A track's idler sits in a fork that slides along the inside of a folded steel beam. When the idler climbs a sill, the fork's legs press up against guide rails, and this part backs one rail.
- Datum: x rearward from the deck's centre, y from the beam's middle, z from the floor, in mm.
- The rail is 5 thick, its upper face at z 201. It reaches from the beam's wall at y 63 to y 47, and starts at the beam's nose, x −760. Two tabs at x −449 and −349, behind the fork's travel, are plug-welded in the wall; along the travel the rail only butts against it.
- The beam's top has its underside at z 216, flat from y 40 to 55.5; beyond that the bend begins.
- The fork leg presses on the rail between y 54 and 62, and travels between x −747 and −495.
- Load: 2.55 kN upward per leg, possibly on a short length at one end.
- Steel neighbours, outdoors in mud. 400 a year.

The rail is held at the wall only behind the fork's travel, so along the travel it needs a support to the beam's top. A plain upright strip fills the 15 mm between them and works in compression and bending.

It is laser-cut from 8 mm S355, which welds to both neighbours. Eight millimetres fits between the rail's edge at y 47 and the start of the bend at 55.5, so the strip seats on flat metal. The leg presses beside the strip, its middle at y 58 against the strip's 51, so the load also bends the strip. Even if the full 2.55 kN falls on 20 mm of length, the compression is 2,550 / (8 × 20) = 16 MPa and the bending 2,550 × 7 / (20 × 8² / 6) = 84 MPa. Together that is 100 MPa, against a yield strength of 355. The welds along the strip's inner face keep it from tipping.

The strip is 290 mm long, from the nose to x −470. That backs the rail over the whole travel of the fork, with 25 mm to spare behind it. A rectangle without holes needs no further work after cutting.

CAD program (FreeCAD, mm):

```python
"""Rail bar. Stands on an upper rail and is welded to it and to the beam's top, which so takes the idler's load from the ground.

Here x runs rearward from the deck's centre, y is the height above the floor, and z the thickness, from the strip's middle.
"""

import FreeCAD as App
import Part
from FreeCAD import Vector

PLATE = 5
BEAM_TOP = 221
BEAM_NOSE = -760
UPPER_RAIL = dict(z=198.5, end=-320, tabs=(-449, -349))
RAIL_BAR_T, RAIL_BAR_END = 8, -470  # backs an upper rail as far as the fork runs

height = BEAM_TOP - UPPER_RAIL["z"] - 1.5 * PLATE
bar = Part.makeBox(
    RAIL_BAR_END - BEAM_NOSE,
    height,
    RAIL_BAR_T,
    Vector(BEAM_NOSE, BEAM_TOP - PLATE - height, -RAIL_BAR_T / 2),
)

result = bar
Part.show(result)
```
